We need the iron core that carries the winding of a two-pole, three-phase, 400 Hz motor, 127 V and 60 turns a phase.

- Housing: aluminium, bore 66 H6, running up to 50 K warm; the core is shrunk in rear end first and must stay tight. It is 72 long.
- A dog-point screw, 3.5 across, reaches in to radius 31.5 from the axis, 2.5 from the core's front end. It is left half a turn, 0.4, slack while the core slides in, and is run down once the housing has cooled. It must guide the core and stop it turning.
- Rotor: 34.4 outside; air gap 0.25 to 0.4.
- Winding: 18 slots, each with 20 turns of four 0.53 wires, in a 0.2 liner. Wires are drawn in from the bore.

Torque is 0.6 N m. We build 4,000 a year.

At 400 Hz a solid core would overheat, so this one is stamped from 0.35 mm M270-35A sheet, interlocked, and ground outside and in.

The bore is 35, for a 0.3 gap. Flux of 127/(4.44 × 400 × 60 × 0.96) = 1.24 mWb splits round the back of the core. Slots that end at radius 27.3 leave 5.7 mm there, at about 1.5 T. Teeth are an even 2.2 wide, so the slots widen outward to 6.2 and end in a round bottom that a liner can follow. Their mouths are 2 wide, which lets the wires in one after another.

The outside is 66.08, up to 0.08 over the bore. A chamfer at the rear end, 0.5 deep and 1 long, leads it in. The keyway is 4 wide and 1.5 deep, and runs the full length so that it can slide past the dog. It lies behind a tooth, where the back is not already thinned by a slot.

The part in FreeCAD (millimetres):

```python
"""Stator core."""

from math import cos, radians, sin, tan

import FreeCAD as App
import Part
from FreeCAD import Vector

BREAK = 0.5  # depth of the lead-in chamfer, which is twice as long
BORE = 66
STACK = 72
STATOR_BORE = 35
STATOR_FIT = 0.08  # shrink fit; the loosest pair, 0.04, is still tight at full load
KEYWAY_W, KEYWAY_H = 4, 1.5  # along the core, behind a tooth, for a dog-point screw
SLOTS, TOOTH = 18, 2.2
SLOT_IN, SLOT_OUT, SLOT_MOUTH = 18.3, 27.3, 2
SLOT_ANGLE = radians(180 / SLOTS)
SLOT_APEX = TOOTH / 2 / sin(SLOT_ANGLE)
SLOT_CENTRE = (SLOT_OUT + TOOTH / 2) / (1 + sin(SLOT_ANGLE))
SLOT_R = SLOT_OUT - SLOT_CENTRE


def flank(centre, r):
    """Where a round of radius r at centre meets a line parallel to a slot's side."""
    return Vector(centre - r * sin(SLOT_ANGLE), r * cos(SLOT_ANGLE), 0)


def slot():
    """One round-bottomed stator slot along +x, with its mouth, between teeth of even width."""
    upper = [
        Vector(SLOT_IN - SLOT_MOUTH, SLOT_MOUTH / 2, 0),
        Vector(SLOT_IN, SLOT_MOUTH / 2, 0),
        Vector(SLOT_IN, (SLOT_IN - SLOT_APEX) * tan(SLOT_ANGLE), 0),
        flank(SLOT_CENTRE, SLOT_R),
    ]
    lower = [Vector(p.x, -p.y, 0) for p in reversed(upper)]
    sides = Part.makePolygon(lower + upper)
    bottom = Part.Arc(upper[-1], Vector(SLOT_OUT, 0, 0), lower[0]).toShape()
    return Part.Face(Part.Wire(sides.Edges + [bottom]))


stock = 0

radius = (BORE + STATOR_FIT) / 2 + stock
if stock:
    core = Part.makeCylinder(radius, STACK)
else:
    lead_in = Part.makeCone(radius - BREAK, radius, 2 * BREAK)
    core = lead_in.fuse(Part.makeCylinder(radius, STACK - 2 * BREAK, Vector(0, 0, 2 * BREAK)))
core = core.cut(Part.makeCylinder(STATOR_BORE / 2 - stock, STACK))

room = slot().extrude(Vector(0, 0, STACK))
core = core.cut([room.rotated(Vector(0, 0, 0), Vector(0, 0, 1), i * 360 / SLOTS) for i in range(SLOTS)])

keyway = Part.makeBox(KEYWAY_W, 2 * KEYWAY_H, STACK, Vector(-KEYWAY_W / 2, BORE / 2 - KEYWAY_H, 0))
keyway = keyway.makeFillet(0.25, [e for e in keyway.Edges if e.BoundBox.ZLength > STACK / 2])
core = core.cut(keyway)

result = core
Part.show(result)
```
